At the top of a tug's steering column, one part must grip the shaft and carry the cross axle about which the tiller tilts. Work from the tilt axis; z up, x forward.

The shaft ends at z −24. Its 28 mm seat is free from z −72 up, with a key 8 wide at the rear, standing 3 proud, 32 long, centred at z −48. The axle's journal is 25.4 in diameter and 52.6 long between shoulders. A steel cap closes over it with four M6 screws at x ±21.5, y ±11.

A cover ring, turning with the column, needs a rest at z −31.5. Below it, stay inside a 96 mm round opening. A dome above needs M4 threads on both flanks, at x 22, z −14, with 59 mm of width inside.

A 5 mm cable drops from the axle into the shaft. The rider may pull 400 N, 483 above the axis. The tiller must come off for service.

Two bores cross at right angles in this part, and their alignment sets how straight the tiller stands. I mill it from one block of 6061-T6, broach the keyway and saw the slit.

The lower half clamps the shaft through a 2 mm slit at the front, closed by two M6 screws. The key carries steering torque if they loosen. The grip is 48 mm long. The pull gives 400 × 0.531 = 212 N m about its middle. At the rear the keyway leaves 20 of the 28 mm to bear it, so the edge pressure is 6 × 212,000 / (20 × 48²), about 28 MPa. Aluminium bears that.

The top is an open half-round saddle, so the axle drops in with its tubes already welded on. The block is 52 mm wide and leaves 0.3 mm at each axle shoulder. The cap's threads are 15 mm deep, two and a half diameters, because they are cut in aluminium.

Below z −31.5 the block grows from 58 to 72 mm in length. The step is the rest for the ring. The shaft's bore runs on into the saddle and lets the cable through.

CAD program (build123d, mm):

```python
"""Yoke. About the tilt axis: clamped on the steering shaft, with the saddle of the tilt axle on top."""

import math
from build123d import *

CLEAR = {3: 3.4, 4: 4.5, 5: 5.5, 6: 6.6, 8: 9}  # clearance holes
PITCH = {3: 0.5, 4: 0.7, 5: 0.8, 6: 1, 8: 1.25, 12: 1.75, 16: 2}  # ISO 261 coarse
RING_Z = 444.5
AXLE_Z = 476
AXLE_D = 25.4
SHAFT_SEAT = 28
SHOULDER_Z = 390
SENSOR_H = 14
YOKE_KEY = (8, 7, 32, 4)
YOKE_X, YOKE_Y, YOKE_LEDGE, YOKE_Z, YOKE_SLIT = 29, 26, 36, SHOULDER_Z + SENSOR_H, 2
YOKE_BORE, YOKE_KEYWAY = SHAFT_SEAT + 0.02, SHAFT_SEAT / 2 + 3.3
PINCH_SCREWS = [(25, 414), (25, 434)]
CAP_SCREWS = [(x, y) for x in (-21.5, 21.5) for y in (-11, 11)]
CAP_THREAD = 15
DOME_SCREW, DOME_THREAD = (22, -14), 7  # x, z on each flank
UP = (Align.CENTER, Align.CENTER, Align.MIN)
CUT = Mode.SUBTRACT
SIDES = (1, -1)  # left, right


def sin(a):
    return math.sin(math.radians(a))


def tan(a):
    return math.tan(math.radians(a))


def around(corners):
    """Each corner with its radius and the unit vectors toward the one before and the one after."""
    spots = [Vector(c[0], c[1]) for c in corners]
    return [(p, c[2] if len(c) > 2 else 0, (spots[k - 1] - p).normalized(), (spots[(k + 1) % len(spots)] - p).normalized()) for k, (p, c) in enumerate(zip(spots, corners))]


def outline(corners, plane=Plane.XY):
    """A sketch of straights and tangent arcs."""
    turns = []
    for p, r, a, b in around(corners):
        half = a.get_angle(b) / 2
        turns.append((p + a * (r / tan(half)), p + (a + b).normalized() * (r / sin(half) - r), p + b * (r / tan(half)), r))
    with BuildSketch(plane) as sketch:
        with BuildLine():
            for (start, middle, end, r), following in zip(turns, turns[1:] + turns[:1]):
                if r:
                    ThreePointArc(start, middle, end)
                Line(end, following[0])
        make_face()
    return sketch.sketch


def rectangle(u0, v0, u1, v1, r=0):
    return [(u0, v0, r), (u1, v0, r), (u1, v1, r), (u0, v1, r)]


def level(z):
    return Plane.XY.offset(z)


def block(x0, x1, y0, y1, z0, z1, r=0, mode=Mode.ADD):
    """Adds or cuts a box, its upright edges rounded by r."""
    extrude(outline(rectangle(x0, min(y0, y1), x1, max(y0, y1), r), level(z0)), amount=z1 - z0, dir=(0, 0, 1), mode=mode)


def rod(d, start, way, length, mode=Mode.ADD):
    """Adds a round boss from start along way."""
    with Locations(Plane(origin=start, z_dir=way).location):
        Cylinder(d / 2, length, align=UP, mode=mode)


def bore(d, start, way, length, point=False):
    """Cuts a hole from start along way; point: it ends in a drill's cone."""
    rod(d, start, way, length, CUT)
    if point:
        with Locations(Plane(origin=Vector(start) + Vector(way).normalized() * length, z_dir=way).location):
            Cone(d / 2, 0, d / 2 / tan(59), align=UP, mode=CUT)


def tapped(d, start, way, depth):
    """Cuts a blind tapped hole: the thread at its major diameter, the drill three pitches deeper."""
    bore(d, start, way, depth)
    bore(d - PITCH[d], start, way, depth + 3 * PITCH[d], point=True)


foot, ledge = YOKE_Z - AXLE_Z, RING_Z - AXLE_Z
with BuildPart() as yoke:
    block(-YOKE_LEDGE, YOKE_LEDGE, -YOKE_Y, YOKE_Y, foot, ledge)
    block(-YOKE_X, YOKE_X, -YOKE_Y, YOKE_Y, ledge, 0)
    bore(YOKE_BORE, (0, 0, foot), (0, 0, 1), -foot)
    chamfer(yoke.edges().filter_by(GeomType.CIRCLE).sort_by(Axis.Z)[0], 0.5)
    bore(AXLE_D, (0, -YOKE_Y, 0), (0, 1, 0), 2 * YOKE_Y)
    block(-YOKE_KEYWAY, 0, -YOKE_KEY[0] / 2, YOKE_KEY[0] / 2, foot, 0, mode=CUT)
    block(0, YOKE_LEDGE, -YOKE_SLIT / 2, YOKE_SLIT / 2, foot, 0, mode=CUT)
    for x, z in PINCH_SCREWS:
        bore(CLEAR[6], (x, 0, z - AXLE_Z), (0, 1, 0), YOKE_Y)
        bore(6, (x, 0, z - AXLE_Z), (0, -1, 0), YOKE_Y)
    for x, y in CAP_SCREWS:
        tapped(6, (x, y, 0), (0, 0, -1), CAP_THREAD)
    for s in SIDES:
        tapped(4, (DOME_SCREW[0], s * YOKE_Y, DOME_SCREW[1]), (0, -s, 0), DOME_THREAD)

result = yoke.part
```
